We need a clip that is both hinge and latch for a steel cover, 80,000 a year, four to a product. All four are to be the same part, pushed on by hand.

Take the hinge axis as datum. Two 9 mm bars lie on it end to end, 4.95 mm apart, or 4.15 at worst. They have flats 4 mm above and below the axis, and a ridge along the front that reaches 5.1 mm. The clip comes onto them from the front and must centre itself between their ends.

The cover's back is 10.8 mm in front of the axis and its edge 8.75 mm above. It is 1.66 mm thick with its coating. For the clip it has a notch in the edge, 23.3 mm wide and 2.88 deep, and a window 9 mm wide, 7.6 to 11.6 mm below the axis.

Two clips together should free an edge under 30 N. The cover then turns up to 123 degrees on the other two, 1,000 times, and should stay open. UL 94 V-0.

Repeated flexing and the fire rating point to PC V0. One section along the hinge axis moulds without slides, with 0.5 degree of draft from the middle to both sides.

A U wraps the cover's edge. Its slot narrows to 1.5 mm, so it pinches the 1.66 mm sheet, and a 0.6 mm barb snaps into the window. At 22.5 mm wide it fits the notch and reaches almost 9 mm over each bar.

The outer hook, 2.4 mm thick, is stiff and has a 9.1 mm round seat. The inner jaw, 2.2 mm, is the spring. The mouth between them is about 6.8 mm high, so the bar's 8 mm across the flats has to spread it. Shut, the jaw hardly bears on the flat; turned, the full diameter pushes it back some 0.6 mm, and the ridge clicks past it. Release force and life need a test.

A tongue 3.75 mm wide, pointed to 1.2, finds the gap between the bars and stops side slip.

CAD program (FreeCAD, mm):

```python
"""Hinge clip. Origin: on the hinge axis."""

import FreeCAD as App
import Part
from FreeCAD import Vector
from math import cos, degrees, radians, sin, tan

PANEL_T, COVER_T = 2, 1.5  # sheet gauges
PLAY = 0.2
PITCH = 44.45  # of the bars
CHANNEL_H = 35.5
ROW_Z = (CHANNEL_H - PANEL_T) / 2  # from the cover's middle to the hinge axis
BARB_W, BARB_L, BARB_H, BARB_LAND = 8, 3, 0.6, 0.8
SEAM = 0.8
BAR_L = 39.5
BAR_D = 9
COVER_H = 51
COVER_GAP = 10.8  # from the hinge axes to the cover's back
CLIP_W, CLIP_H, CLIP_R, CLIP_DRAFT = 22.5, 22, 0.8, 0.5
CLIP_TOP = COVER_H / 2 - ROW_Z
CLIP_CATCH_Z = -8
HOOK_T, ARM_ANGLE, KNEE_R = 2.4, 35, 2.5  # pad and outer jaw: a stiff hook that bears the cover at its stop
SEAT_D, SEAT_FROM, ARM_AT, SEAT_TO = BAR_D + 0.1, 51, 120, 145
HOOK_FLARE_ANGLE, HOOK_FLARE_L, HOOK_R = 45, 2, 1.6
JAW_T, JAW_ANGLE, HEEL_R = 2.2, 15, 4  # the inner jaw is the spring
CREST_Y, CREST_Z, CREST_R = 1, -4.8, 3  # where it bends away; the crest presses on the bar's lower flat
JAW_FLARE_ANGLE, JAW_FLARE_L = 25, 5
TONGUE_W, TONGUE_TIP_W, TONGUE_T, TONGUE_L = PITCH - BAR_L - SEAM - 2 * PLAY, 1.2, 2, 3

X = Vector(1, 0, 0)


def polar(radius, angle):
    return Vector(0, radius * cos(radians(angle)), radius * sin(radians(angle)))


def make_barb():
    """Rooted in the wall below z = 0, with its catch face on y = 0 and its ramp toward +y."""
    points = [(0, -BARB_H), (BARB_L, -BARB_H), (BARB_L, 0), (BARB_LAND, BARB_H), (0, BARB_H), (0, -BARB_H)]
    profile = Part.makePolygon([Vector(-BARB_W / 2, y, z) for y, z in points])
    return Part.Face(profile).extrude(X * BARB_W)


def thicken(edges, thickness):
    outline = Part.Wire(edges).makeOffset2D(thickness / 2)
    return Part.Face(outline.Wires).extrude(Vector(-1, 0, 0))


def clip_wall(thickness, corners, radii):
    """A wall with round ends, along a line that bends at the corners."""
    edges = []
    last = corners[0]
    for before, corner, after, radius in zip(corners, corners[1:], corners[2:], radii):
        back, ahead = (before - corner).normalize(), (after - corner).normalize()
        half_angle = back.getAngle(ahead) / 2
        setback = radius / tan(half_angle)
        start, end = corner + back * setback, corner + ahead * setback
        middle = corner + (back + ahead).normalize() * (radius / sin(half_angle) - radius)
        edges.append(Part.LineSegment(last, start).toShape())
        edges.append(Part.Arc(start, middle, end).toShape())
        last = end
    edges.append(Part.LineSegment(last, corners[-1]).toShape())
    return thicken(edges, thickness)


def clip_section():
    """A U round the cover's edge, a hook over the bar and a sprung jaw under it."""
    pad, back, level = -COVER_GAP - COVER_T - HOOK_T / 2, -COVER_GAP + JAW_T / 2, CLIP_TOP - HOOK_T / 2
    seat_r = (SEAT_D + HOOK_T) / 2
    seat_end, seat_mid, seat_start = [polar(seat_r, a) for a in (SEAT_TO, (SEAT_FROM + SEAT_TO) / 2, SEAT_FROM)]
    nose_centre = polar(seat_r + HOOK_R, SEAT_FROM)
    nose_mid = nose_centre + polar(HOOK_R, (SEAT_FROM + 180 + HOOK_FLARE_ANGLE + 270) / 2)
    nose = nose_centre + polar(HOOK_R, HOOK_FLARE_ANGLE - 90)
    hook = thicken(
        [
            Part.Arc(seat_end, seat_mid, seat_start).toShape(),
            Part.Arc(seat_start, nose_mid, nose).toShape(),
            Part.LineSegment(nose, nose + polar(HOOK_FLARE_L, HOOK_FLARE_ANGLE)).toShape(),
        ],
        HOOK_T,
    )
    root = polar(seat_r + PLAY, ARM_AT)
    knee = Vector(0, root.y - (level - root.z) / tan(radians(ARM_ANGLE)), level)
    arm = clip_wall(
        HOOK_T,
        [Vector(0, pad, CLIP_TOP - CLIP_H + HOOK_T / 2), Vector(0, pad, level), knee, root],
        [HOOK_T / 2 + CLIP_R, KNEE_R],
    )
    # The jaw's back leans, so that its heel pinches the coated cover against the pad
    crest = Vector(0, CREST_Y, CREST_Z)
    heel = Vector(0, back - PLAY, CREST_Z - (CREST_Y - back) * tan(radians(JAW_ANGLE)))
    lip = crest + polar(JAW_FLARE_L, -JAW_FLARE_ANGLE)
    jaw = clip_wall(JAW_T, [Vector(0, back + 2 * PLAY, level), heel, crest, lip], [HEEL_R, CREST_R])
    # Round the corners where the walls meet
    smooth = [edge.CenterOfMass for wall in (hook, arm, jaw) for edge in wall.Edges]
    section = hook.fuse([arm, jaw]).removeSplitter()
    corners = [
        edge
        for edge in section.Edges
        if edge.BoundBox.XLength > 0.5 and all((edge.CenterOfMass - other).Length > 1e-3 for other in smooth)
    ]
    section = section.makeFillet(CLIP_R, corners)
    return max(section.Faces, key=lambda face: face.CenterOfMass.x)


def extrude_drafted(section, length, angle):
    """The section extruded along x, with its sides leaning inward."""

    def tip(edge, point):
        inward = edge.tangentAt(edge.Curve.parameter(point)).cross(X)
        if section.distToShape(Part.Vertex(point + inward * 0.1))[0] > 0.01:
            inward = inward * -1
        return point + X * length + inward * (length * tan(radians(angle)))

    sides, rim = [], []
    for edge in section.OuterWire.OrderedEdges:
        start, end = [vertex.Point for vertex in edge.Vertexes]
        if isinstance(edge.Curve, Part.Line):
            sides.append(Part.Face(Part.makePolygon([start, end, tip(edge, end), tip(edge, start), start])))
            rim.append(Part.LineSegment(tip(edge, start), tip(edge, end)).toShape())
        else:
            first, last = edge.ParameterRange
            foot, middle = edge.valueAt(first), edge.valueAt((first + last) / 2)
            slant = Part.LineSegment(foot, tip(edge, foot)).toShape()
            sides.append(slant.revolve(edge.Curve.Center, edge.Curve.Axis, degrees(last - first)))
            rim.append(Part.Arc(tip(edge, start), tip(edge, middle), tip(edge, end)).toShape())
    skin = Part.Compound(sides + [section, Part.Face(Part.Wire(rim))])
    skin.sewShape()
    return Part.makeSolid(skin)


half = extrude_drafted(clip_section(), CLIP_W / 2, CLIP_DRAFT)
clip = half.fuse(half.mirror(Vector(0, 0, 0), X))

# A pointed tongue finds the gap between two bars, and keeps the cover from sliding sideways
side = [(TONGUE_W / 2, -BAR_D / 2 - HOOK_T / 3), (TONGUE_W / 2, -TONGUE_T / 2), (TONGUE_TIP_W / 2, TONGUE_L)]
outline = side + [(-x, y) for x, y in side[::-1]] + side[:1]
tongue = Part.Face(Part.makePolygon([Vector(x, y, -TONGUE_T / 2) for x, y in outline]))
tongue = tongue.extrude(Vector(0, 0, TONGUE_T)).rotated(Vector(0, 0, 0), X, SEAT_TO - 180)
barb = make_barb().rotated(Vector(0, 0, 0), X, -90).translated(Vector(0, -COVER_GAP - COVER_T, CLIP_CATCH_Z))

result = clip.fuse([tongue, barb]).removeSplitter()
Part.show(result)
```
